A pusher motor has to be fixed inside a printed plastic pylon. Design the piece between them, 400 a year.

Take the motor's axis as the datum, x across and z up, in mm. The motor's front face has four M3 threads on a 19 mm circle, at 45° to the vertical, and its shaft end needs 8 mm free in the middle. Three leads, each 3 thick and 3.2 apart, leave it forward at z -14.

The pylon offers two pads, one on each side from x ±16 outward, with M3 inserts at x ±20.5, z -14 and 8. Between the pads it is open, which leaves room for screw heads in front. Motor and piece go in together from behind through an opening 53 wide, which narrows to 49.3 where the door meets the hood.

The propeller pushes forward, against the pads, with 24 N and twists with up to 0.65 N m. The motor runs hot; the plastic should not.

The motor's screws lie inside the pads' gap, so the piece has to bridge it, and it should spread heat before the plastic feels it. A flat aluminium plate does both. It is 5052-H32, 2 mm thick, laser-cut and tumbled to take off the burrs.

Thrust bends it across the gap: 12 N × 9.3 mm = 112 N mm. At the weakest section, through the middle hole and the lead notch, 15 mm of height remain: 112 / 10 mm³ = 11 MPa. That is far below the alloy's yield, and the thrust presses the plate onto its pads instead of pulling at the inserts.

The plate is 49 x 30 mm with 4 mm corners, so it passes the opening, but at the 49.3 mm neck with only 0.15 mm to spare on each side. If a print comes out tight there, file its two points back by 0.5 mm. Eight 3.4 mm holes take the screws, and an 8 mm hole clears the shaft.

The leads run through a notch in the lower edge, 14 mm wide and 7 mm deep. Because it is open, the leads drop in with their plugs on.

CAD program (OpenSCAD, mm):

```openscad
// Motor plate. Its origin is the motor's axis, at the motor's front face; x runs across, y up (the brief's z) and z forward.

$fn = 96;

M3_CLEAR = 3.4;
MOTOR_CROSS = 19;
MOTOR_PLATE_T = 2;
MOTOR_PLATE_EAR = 4;
MOTOR_CLEAR_D = 8;
MOTOR_PLATE_X = 20.5;
MOTOR_PLATE_ZS = [-14, 8];  // its screws, from the shaft
MOTOR_PLATE_SCREWS = [for (side = [-1, 1], z = MOTOR_PLATE_ZS) [side * MOTOR_PLATE_X, z]];
MOTOR_NOTCH_W = 14;  // for the leads
MOTOR_LEAD_Z = -14;

// A rectangle between two x and two y, with round corners.
module window(x0, x1, y0, y1, r) {
    translate([x0 + r, y0 + r])
        offset(r = r)
            square([x1 - x0 - 2 * r, y1 - y0 - 2 * r]);
}

// The motor's cross of four M3 holes, set diagonally so that its leads leave at the bottom.
function motor_holes() = [for (a = [45, 135, 225, 315]) MOTOR_CROSS / 2 * [cos(a), sin(a)]];

module plate() {
    low = MOTOR_PLATE_ZS[0];
    high = MOTOR_PLATE_ZS[1];
    ear = MOTOR_PLATE_EAR;

    linear_extrude(height = MOTOR_PLATE_T)
        difference() {
            window(-MOTOR_PLATE_X - ear, MOTOR_PLATE_X + ear, low - ear, high + ear, ear);
            circle(d = MOTOR_CLEAR_D);
            for (p = concat(motor_holes(), MOTOR_PLATE_SCREWS))
                translate(p)
                    circle(d = M3_CLEAR);
            window(-MOTOR_NOTCH_W / 2, MOTOR_NOTCH_W / 2, low - 2 * ear, MOTOR_LEAD_Z + 3, 2);
        }
}

plate();
```
